Please design the bearing boss for the right side plate of a tilting table. Distances run outward from the plate's inner face.

The plate is 4 mm mild steel with a 44.3 mm hole, and the boss is welded to its outside. A flanged bush, 30 mm outside and 14 mm long, is pressed in from the inside. It bears on its shaft only between 6 and 14 mm. The shaft turns through 92 degrees by hand. If someone forces the end stop, the shaft pushes sideways with up to 7 kN.

A 65 mm dial on the shaft's end turns with it, its inner face at 14.8 mm. The user reads the tilt where the dial passes the boss, so the boss needs a reference there. We make 400 a year.

The bush is 14 mm long and the plate only 4 mm, so the boss adds 10 mm outside and supports the bush over its whole length. The dial then clears it by 0.8 mm.

It is turned from S235, which welds readily to the plate. A 44 mm spigot, 4 mm long, centres it in the hole. The load acts 8 mm outside the plate's middle, so 7 kN tips the boss with 56 N m. A 72 mm flange spreads that over a wide weld.

Welding distorts the seat, so the 30 mm bore is finished afterwards. A small V-groove, 0.4 mm deep and about 3 mm long, lies at the rim of the outer face. The flange stands 3.5 mm outside the dial, so the groove shows beside its edge. The rim has a 2 mm radius.

CAD program (CadQuery, mm):

```python
"""Right boss. Here z runs outward from the plate's outer face, so the plate's inner face is at z = -4."""

import cadquery as cq

LEAD_IN = 0.5
PLATE = 4
BOSS_D = 72
BOSS_R = 2
BOSS_SPIGOT = 44
RIGHT_BOSS_T = 10
BUSH_D = 30


def boss_blank(thick):
    return (
        cq.Workplane("XY")
        .circle(BOSS_D / 2)
        .extrude(thick)
        .faces(">Z")
        .edges()
        .fillet(BOSS_R)
        .faces("<Z")
        .workplane()
        .circle(BOSS_SPIGOT / 2)
        .extrude(PLATE)
        .faces(">Z")
        .workplane()
        .hole(BUSH_D)
        .faces("<Z")
        .edges()
        .chamfer(LEAD_IN)
        .faces(">Z")
        .edges(cq.selectors.RadiusNthSelector(0))
        .chamfer(LEAD_IN)
    )


INDEX_L, INDEX_DEPTH = 4, 0.4  # the mark that the dial is read against

index = (
    cq.Workplane("YZ", origin=(BOSS_D / 2, 0, 0))
    .polyline([(-INDEX_DEPTH, RIGHT_BOSS_T), (0, RIGHT_BOSS_T - INDEX_DEPTH), (INDEX_DEPTH, RIGHT_BOSS_T)])
    .close()
    .extrude(-INDEX_L)
)

result = boss_blank(RIGHT_BOSS_T).cut(index)
```
